Two of these beams lie along the top of a robot cart's cabinet and carry an arm, a tray and the deck. Positions along the beam are from the cart's middle, forward positive; heights are from the beam's top.

- Two posts, 40 mm square, at ±260 mm. Their tops are at −40 mm, with M8 threads 20 mm deep.
- The arm's base plate, 15 mm thick, lies on top from 170 to 350 mm, held by M8 screws from above at 195 and 325 mm. Each pulls or presses with up to 420 N.
- The tray rests on top from −335 to −35 mm with 100 N, and a bar at −370 mm. The top must be clear of screw heads.
- Cabinet rear wall: inner face at −418.5 mm. One M8 screw at −20 mm height draws it against the beam.
- The front wall's inner face is at 418.5 mm.
- 200 a year.

Standard 40 × 40 profile in 6063-T6 fits the 40 mm above the posts and brings most features with it. It is sawn to 803.5 mm, from the rear wall to 385 mm.

- Its slots take the nuts for the arm's plate, so those two places need no machining.
- Its core hole is tapped M8 at the rear end for the wall's screw.
- At each post a 9 mm hole goes through. A 14 mm counterbore, 12.5 mm deep, lets the screw's head bear on the slot's floor, below the top face.

The arm's plate straddles the front post. When the arm tips, one of its screws presses and the other pulls: 420 × 130 = 55 N m. With the posts taken as plain supports, the rear one answers with 55 N m / 520 mm = 105 N, and the beam bends most at the screw at 195 mm: 105 × 455 = 48 N m, about 8 MPa. The tray's 100 N, taken at the middle of the 520 mm span, bends the beam by about 0.03 mm.

The part in build123d (millimetres):

```python
"""Cabinet rail."""

from collections import namedtuple
from functools import cache
from build123d import *

LENGTH = 840
SHEET = 1.5
INSIDE_X = LENGTH / 2 - SHEET
PROFILE = 40
FRAME_POST_X = 260
FRAME_END = 385
SLOT_DEPTH = 12
SLOT_LIP = 4
PITCH = {2: 0.4, 2.5: 0.45, 3: 0.5, 4: 0.7, 5: 0.8, 6: 1, 8: 1.25, 12: 1, 16: 1}
CLEAR = {2: 2.4, 2.5: 2.9, 3: 3.4, 4: 4.5, 5: 5.5, 6: 6.6, 8: 9}
CAP_HEAD = {2: 3.8, 2.5: 4.5, 3: 5.5, 4: 7, 5: 8.5, 6: 10, 8: 13}
SUNK = 0.3  # countersunk heads lie this far under the face
SIGNS = (1, -1)
Drilled = namedtuple("Drilled", "place d depth blind thread thread_depth sink counterbore reamed")


def done(piece):
    """The finished piece, with the list of its holes and its lathe or bending outline."""
    piece.part.holes, piece.part.outline = getattr(piece, "holes", []), getattr(piece, "outline", None)
    return piece.part


def chamfered(points):
    """A closed outline in which a third number breaks that corner."""
    result = []
    for k, (a, b, *size) in enumerate(points):
        ends = [Vector(*points[(k + way) % len(points)][:2]) - Vector(a, b) for way in (-1, 1)]
        result += [(a + e.X / e.length * size[0], b + e.Y / e.length * size[0]) for e in ends] if size else [(a, b)]
    return result


def half_section(points):
    return Face(Wire.make_polygon([(r, 0, z) for r, z in chamfered(points)]))


def spun(points, place=Location()):
    return Solid.revolve(half_section(points), 360, Axis.Z).moved(place)


def cut_holes(piece, places, d, depth, blind=False, thread=0, thread_depth=0, sink=0, counterbore=None, reamed=False):
    """Holes from each place along its -z; a blind one ends in the drill's point."""
    mouth = max(d, thread) / 2
    if sink:
        wall = [(0, 0.2), (sink / 2 + 0.2, 0.2), (mouth, mouth - sink / 2)]
    elif counterbore:
        wall = [(0, 0), (counterbore[0] / 2, 0), (counterbore[0] / 2, -counterbore[1]), (mouth, -counterbore[1])]
    else:
        wall = [(0, 0), (mouth, 0)]
    if thread and blind:
        wall += [(mouth, -thread_depth), (d / 2, -thread_depth)]
    tool = spun([*wall, (d / 2 if blind else mouth, -depth), (0, -depth - 0.3 * d * blind)])
    add([tool.moved(place) for place in places], mode=Mode.SUBTRACT)
    piece.holes = getattr(piece, "holes", []) + [Drilled(place, d, depth, blind, thread, thread_depth, sink, counterbore, reamed) for place in places]


def clear(piece, places, screw, depth, sunk=False, counterbore=0):
    """Clearance holes for that screw: plain, countersunk for ISO 10642, or counterbored so deep."""
    cut_holes(piece, places, CLEAR[screw], depth, sink=sunk * (2.24 * screw + 2 * SUNK), counterbore=counterbore and (CAP_HEAD[screw] + (0.5 if screw < 4 else 1), counterbore))


def tap(piece, places, screw, depth, blind=False):
    cut_holes(piece, places, round(screw - PITCH[screw], 2 if screw < 3 else 1), depth + 1.6 * PITCH[screw] * blind, blind, screw, depth)


def pair(x, y, z=0, turn=Location()):
    return [Pos(s * x, s * y, z) * turn for s in SIGNS]


def four(x, y, z=0, turn=Location()):
    return [Pos(a * x, b * y, z) * turn for a in SIGNS for b in SIGNS]


@cache
def profile_section():
    """Aluminium profile 40 x 40 with slots of 8 and a core hole for M8."""
    edge, lip, root = PROFILE / 2, PROFILE / 2 - SLOT_LIP, PROFILE / 2 - SLOT_DEPTH
    half = [(edge + 1, 4.1), (lip, 4.1), (lip, 10), (lip - 2.5, 10), (root, 5)]
    with BuildSketch() as sketch:
        RectangleRounded(PROFILE, PROFILE, 3)
        with PolarLocations(0, 4):
            Polygon(*half, *[(a, -b) for a, b in half[::-1]], align=None, mode=Mode.SUBTRACT)
        Circle(3.4, mode=Mode.SUBTRACT)
        with Locations(four(15, 15)):
            Circle(2.5, mode=Mode.SUBTRACT)
    return sketch.sketch


RAIL_SEAT = SLOT_DEPTH + 0.5


@cache
def make_cabinet_rail():
    """Its top is z = 0, and its rear end meets the cabinet's rear wall. The screws for the posts bear on the floor of its slot."""
    with BuildPart() as rail:
        extrude(Pos(-INSIDE_X, 0, -PROFILE / 2) * (Plane.YZ * profile_section()), INSIDE_X + FRAME_END, dir=(1, 0, 0))
        clear(rail, pair(FRAME_POST_X, 0), 8, PROFILE, counterbore=RAIL_SEAT)
        tap(rail, [Pos(-INSIDE_X, 0, -PROFILE / 2) * Rot(0, -90, 0)], 8, 20)
    return done(rail)


result = make_cabinet_rail()
```
